On the right leg of an unpowered ankle exoskeleton, the shin has to push back against a frame that a spring pulls rearward. Design the piece that spreads this push: about 100 N each stride and 145 N on a stair, centred some 250 mm above the ankle.

From the ankle's centre, x rearward and z up: a 4 mm foam pad lines the piece. The pad's outside has a radius of 61 mm, its front is at x = -47 at z = 163, and it leans 7.2° forward and 2° inward going up, as far as about z = 350. The frame's uprights stand at both sides, with their front edges near x = -15 on the outer side and at x = -20 to -23 on the inner. Their rounded outer faces lie 61 mm from the leg's middle at z = 163, and about 72 mm from z = 280 up. The inner one takes two fixings with 5 mm barrels and 10 mm heads, at x = -6, z = 192 and x = -11, z = 325. The outer one must stay free, so that the leg can get in. A 15 mm strap closes that side; its eye, held by a third such fixing, lies at x = -43, z = 263, 48 mm outward, and it pulls rearward and upward at 41°. Ten a year, worn over sweaty skin.

The piece has to open like a clip and then lie close to the shin, so it is a thin shell. PA12 bends far enough without breaking, and powder printing gives the curved form without a tool for each wearer.

I make it 1 mm thick and let it lap over both uprights, with 0.3 mm between. It is fixed only on the inner side, so the outer edge springs away when the strap is loose. A joggle 1.4 mm high runs down the shell ahead of each upright.

The strap takes roughly half the load. As it slopes at 41°, that is a pull of about 95 N on a stair, at one 5 mm barrel. A 1 mm skin would take that on a very small area, so a patch 34 mm across adds 0.8 mm inside, and a round pad outside gives the strap's eye a seat. The two fixings on the inner upright get 10 mm pads, so that their heads sit flat on the curved surface.

The part in build123d (millimetres):

```python
"""Right shin shell."""

import functools
import math
from build123d import *

INNER, OUTER = 1, -1
SIDES = (OUTER, INNER)
ANKLE_HALF = 48  # from the leg's middle to the uprights' inner faces, at the ankle
UPRIGHT_KNEES = [  # inner face: half width, height, radius
    (ANKLE_HALF, -12, 0), (ANKLE_HALF, 50, 400), (44, 110, 380), (62, 280, 400), (62, 380, 0),
]
BAND_ROWS = [  # height, thickness of the frame's band behind the calf and of the uprights' rear edge
    (4, 4), (200, 5.4), (257, 6.8), (303, 9), (328, 10.5), (349, 10), (372, 5.6),
]
RIB_MIDDLE = {OUTER: 2, INNER: -3}
RIB_SHAPE = [(-30, -2.2), (-20, 0), (-10, 0.75), (0, 1), (10, 0.8), (20, 0.2)]  # place across the upright, share of the rib's height
RIB_EDGE_T = 4.4
RIB_ROWS = [(4, 8.4), (28, 9), (90, 11), (172, 11.5), (292, 10.5), (340, 9.5), (372, 5.4)]  # height, thickness in the middle
SHIN_R, SHIN_FRONT, SHIN_LEAN, SHIN_TILT = 61, -47, 7.2, 2  # inner radius; front at SHIN_BOTTOM; lean forward and inward
SHIN_BOTTOM, SHIN_TOP = 163, 343
SHELL_T, SHELL_GAP = 1, 0.3
SHELL_STEP_X, SHELL_MIDDLE, SHELL_SECTION_STEP = -33, 260, 22  # it steps out over the uprights at SHELL_STEP_X
SHELL_ROWS = [(148, 0), (192, 0), (236, 0.4), (280, 2.6), (324, 1.2), (368, 0)]  # height, swell over the shin
SHELL_EDGES = {  # lower edge, rear edge, upper edge: x, z, radius
    OUTER: [(-40, SHIN_BOTTOM, 0), (15, 160, 12), (12, 260, 200), (1, 325, 30), (-14, 346, 10), (-55, SHIN_TOP, 0)],
    INNER: [(-40, SHIN_BOTTOM, 0), (-15, 157, 30), (12, 158, 10), (9, 330, 30), (-10, 355, 20), (-40, SHIN_TOP, 40), (-55, SHIN_TOP, 0)],
}
SHELL_CREASE, SHELL_RISER = 1.4, 1.6  # a joggle runs ahead of each upright: its height, and the width of its riser
SHELL_CREASES = {  # x, z, radius
    OUTER: [(-22, 140, 0), (-36, 304, 25), (-11, 360, 0)],
    INNER: [(-23, 140, 0), (-33, 290, 200), (-31, 328, 25), (-19, 360, 0)],
}
SHELL_SCREWS = [(-6, 192), (-11, 325)]  # x, z on the inner upright
BINDER_HEAD_D = 10
BINDER_BARREL_D = 5
SHELL_PAD_T = 2.2
STRAP_PAD_T = 2.5
STRAP_PATCH_D, STRAP_PATCH_T = 34, 0.8  # inside the shell, where the strap pulls
STRAP_RISE = 41
STRAP_Y, STRAP_BEND_X, STRAP_BEND_R, STRAP_BEND = -75, 2, 49, 54
STRAP_EYE_FLAT = 11.5
BUCKLE_X, BUCKLE_Z = 24, 330


def rounded(corners, closed=True):
    """A wire through corners (x, y, radius), each rounded by its own radius."""
    points, runs = [Vector(x, y) for x, y, _ in corners], []
    for k, (here, (_, _, radius)) in enumerate(zip(points, corners)):
        if not radius:
            runs.append((here, None, here))
            continue
        back, on = (points[k - 1] - here).normalized(), (points[(k + 1) % len(points)] - here).normalized()
        half = math.radians(back.get_angle(on)) / 2
        reach, crown = radius / math.tan(half), radius / math.sin(half) - radius
        runs.append((here + back * reach, here + (back + on).normalized() * crown, here + on * reach))
    return chained(runs, closed)


def chained(runs, closed=True):
    """Arcs (start, middle, end) or sharp points, with straight lines between them."""
    edges = []
    for k, (start, middle, end) in enumerate(runs):
        if middle is not None:
            edges.append(Edge.make_three_point_arc(start, middle, end))
        following = runs[(k + 1) % len(runs)][0]
        if (closed or k < len(runs) - 1) and (following - end).length > 1e-6:
            edges.append(Edge.make_line(end, following))
    return Wire(edges)


def eased(rows, at):
    """The row at that value of the first column, on curves that pass through the rows and never overshoot them."""
    k = max(i for i in range(len(rows) - 1) if i == 0 or rows[i][0] <= at)
    rates = [[(v - u) / (b[0] - a[0]) for u, v in zip(a, b)] for a, b in zip(rows, rows[1:])]
    slopes = [rates[0], *([2 * p * q / (p + q) if p * q > 0 else 0 for p, q in zip(a, b)] for a, b in zip(rates, rates[1:])), rates[-1]]
    h = rows[k + 1][0] - rows[k][0]
    t = (at - rows[k][0]) / h
    return [
        (1 + 2 * t) * (1 - t) ** 2 * a + t * (1 - t) ** 2 * h * p + t * t * (3 - 2 * t) * b + t * t * (t - 1) * h * q
        for a, b, p, q in zip(rows[k], rows[k + 1], slopes[k], slopes[k + 1])
    ]


def spline(points, closed=False, pace=None):
    """A curve through points; curves of one loft share their pace, so that the skin doesn't twist."""
    return Edge.make_spline(points, periodic=closed, parameters=pace or list(range(len(points) + closed)))


def pace_of(points):
    return [sum((b - a).length for a, b in zip(points[:k], points[1:])) for k in range(len(points))]


def side_trim(edges):
    """The body that trims the shell or a layer of it: each side's outline, carried from the middle outward."""
    with BuildPart() as trim:
        for side in SIDES:
            extrude(Plane.XZ * Face(rounded(edges[side])), amount=100, dir=(0, side, 0))
    return trim.part


def shifted(corners, by):
    """An open run of corners moved to its left, by one distance or one for each, with radii to match."""
    points, out = [Vector(x, y) for x, y, _ in corners], []
    for k, (here, (_, _, radius), by) in enumerate(zip(points, corners, by if isinstance(by, list) else [by] * len(corners))):
        before = (here - points[k - 1] if k else points[1] - here).normalized()
        after = (points[k + 1] - here).normalized() if k < len(points) - 1 else before
        moved = here + (before + after).rotate(Axis.Z, 90) * (by / (1 + before.dot(after)))
        out.append((moved.X, moved.Y, radius and max(radius - math.copysign(1, before.cross(after).Z) * by, 3)))
    return out


@functools.cache
def upright_line(inset=0):
    return rounded(shifted(UPRIGHT_KNEES, inset), closed=False)


@functools.cache
def half_width(z):
    """From the leg's middle to an upright's inner face, at that height."""
    return upright_line().distance_to_with_closest_points(Edge.make_line((0, z), (100, z)))[1].X


def rib_points(side, z, proud=0):
    """Across an upright's outer face, from front to rear."""
    height, band = eased(RIB_ROWS, z)[1] - RIB_EDGE_T, eased(BAND_ROWS, z)[1]
    rise = lambda share: share * (height if share >= 0 else 1.5)
    thick = lambda x, share: max(RIB_EDGE_T + rise(share), band) if x > 0 else RIB_EDGE_T + rise(share)
    return [Vector(RIB_MIDDLE[side] + x, side * (half_width(z) + thick(x, share) + proud), z) for x, share in RIB_SHAPE]


def shell_seat(x, z):
    """Where the shell is screwed to the inner upright: on the upright's outer face, z outward."""
    at = lambda x, z: Vector(x, eased([(p.X, p.Y) for p in rib_points(INNER, z)], x)[1], z)
    normal = (at(x, z + 4) - at(x, z - 4)).cross(at(x + 4, z) - at(x - 4, z))
    return Plane(at(x, z), x_dir=at(x, z + 4) - at(x, z - 4), z_dir=normal)


def on_strap(along, across=0, up=0):
    """A point of the strap, which climbs round the shin shell: along from the buckle's middle, up from its underside."""
    run, z, _ = Vector(along, across).rotate(Axis.Z, STRAP_RISE)
    bent = STRAP_BEND_X - BUCKLE_X - run
    turn = min(max(bent / STRAP_BEND_R, 0), math.radians(STRAP_BEND))
    out, on = Vector(-math.sin(turn), -math.cos(turn)), Vector(math.cos(turn), -math.sin(turn))
    return Vector(STRAP_BEND_X, STRAP_Y + STRAP_BEND_R, BUCKLE_Z + z) + out * (STRAP_BEND_R + up) - on * (bent - turn * STRAP_BEND_R)


def strap_plane(along):
    here = on_strap(along)
    return Plane(here, x_dir=on_strap(along + 0.01) - here, z_dir=on_strap(along, 0, 1) - here)


STRAP_BEND_END = (STRAP_BEND_X - BUCKLE_X - STRAP_BEND_R * math.radians(STRAP_BEND)) / math.cos(math.radians(STRAP_RISE))
STRAP_EYE = STRAP_BEND_END - STRAP_EYE_FLAT
STRAP_SEAT = strap_plane(STRAP_EYE)
UP, DOWN = (Align.CENTER, Align.CENTER, Align.MIN), (Align.CENTER, Align.CENTER, Align.MAX)


def shell_points(z):
    """The shell's inner face, but for the joggle: round the shin, then rising over each upright."""
    swell, lean = eased(SHELL_ROWS, z)[1] + SHELL_CREASE, math.radians(SHIN_LEAN)
    depth = SHIN_R / math.cos(lean)
    middle = SHIN_FRONT + depth - (z - SHIN_BOTTOM) * math.tan(lean)
    wrap = math.acos((middle - SHELL_STEP_X) / depth)
    inward = (z - SHIN_BOTTOM) * math.tan(math.radians(SHIN_TILT))
    shin = [Vector(middle - (depth + swell) * math.cos(wrap * k / 3), inward + (SHIN_R + swell) * math.sin(wrap * k / 3), z) for k in range(-3, 4)]
    return [*rib_points(OUTER, z, SHELL_GAP)[:0:-1], *shin, *rib_points(INNER, z, SHELL_GAP)[1:]]


def shell_sections(inner, outer):
    """Sections of a layer that lies between those distances outside the shell's inner face."""
    pace, sections = pace_of(shell_points(SHELL_MIDDLE)), []
    for z in range(SHELL_ROWS[0][0], SHELL_ROWS[-1][0] + 1, SHELL_SECTION_STEP):
        points = shell_points(z)
        face = spline(points, pace=pace)
        a, b = ([p + face.tangent_at(p).rotate(Axis.Z, 90) * by for p in points] for by in (inner, outer))
        sections.append(Face(Wire([spline(a, pace=pace), Edge.make_line(a[-1], b[-1]), spline(b, pace=pace), Edge.make_line(b[0], a[0])])))
    return sections


def strap_pad(diameter, inner, outer):
    """A round piece of such a layer, under the strap's eye."""
    with BuildPart() as pad:
        loft(shell_sections(inner - SHELL_CREASE, outer - SHELL_CREASE))
        with Locations(STRAP_SEAT):
            Cylinder(diameter / 2, 16, align=DOWN, mode=Mode.INTERSECT)
    return pad.part


def beside_crease(inner, outer, far_x, by=0):
    """The part of such a layer that lies between the creases, moved rearward by so much, and far_x."""
    creases = {side: shifted(SHELL_CREASES[side], -by) for side in SIDES}
    with BuildPart() as layer:
        loft(shell_sections(inner, outer))
        add(side_trim({side: [*crease, (far_x, crease[-1][1], 0), (far_x, crease[0][1], 0)] for side, crease in creases.items()}), mode=Mode.INTERSECT)
    return layer.part


@functools.cache
def make_left_shin_shell():
    with BuildPart() as shell:
        loft(shell_sections(-SHELL_CREASE, SHELL_T))
        add(side_trim({side: [(-100, SHIN_BOTTOM, 0), *SHELL_EDGES[side], (-100, SHIN_TOP, 0)] for side in SIDES}), mode=Mode.INTERSECT)
        add(strap_pad(STRAP_PATCH_D, -STRAP_PATCH_T, SHELL_T / 2))
        add(beside_crease(SHELL_T - SHELL_CREASE, 2 * SHELL_T, -100), mode=Mode.SUBTRACT)
        add(beside_crease(-2 * SHELL_CREASE, 0, 50, SHELL_RISER), mode=Mode.SUBTRACT)
        for x, z in SHELL_SCREWS:
            with Locations(shell_seat(x, z)):
                Cylinder(BINDER_HEAD_D / 2, SHELL_PAD_T, align=UP)
                Cylinder(BINDER_BARREL_D / 2 + 0.15, 12, mode=Mode.SUBTRACT)
        add(strap_pad(BINDER_HEAD_D + 5, SHELL_T / 4, 7))
        with Locations(STRAP_SEAT):
            Cylinder(BINDER_BARREL_D / 2 + 0.15, 20, mode=Mode.SUBTRACT)
        with Locations(STRAP_SEAT.offset(-STRAP_PAD_T)):
            Cylinder(BINDER_HEAD_D / 2 + 0.3, 8, align=DOWN, mode=Mode.SUBTRACT)
    return shell.part


with BuildPart() as shell:
    add(make_left_shin_shell().mirror(Plane.XZ))

result = shell.part
```
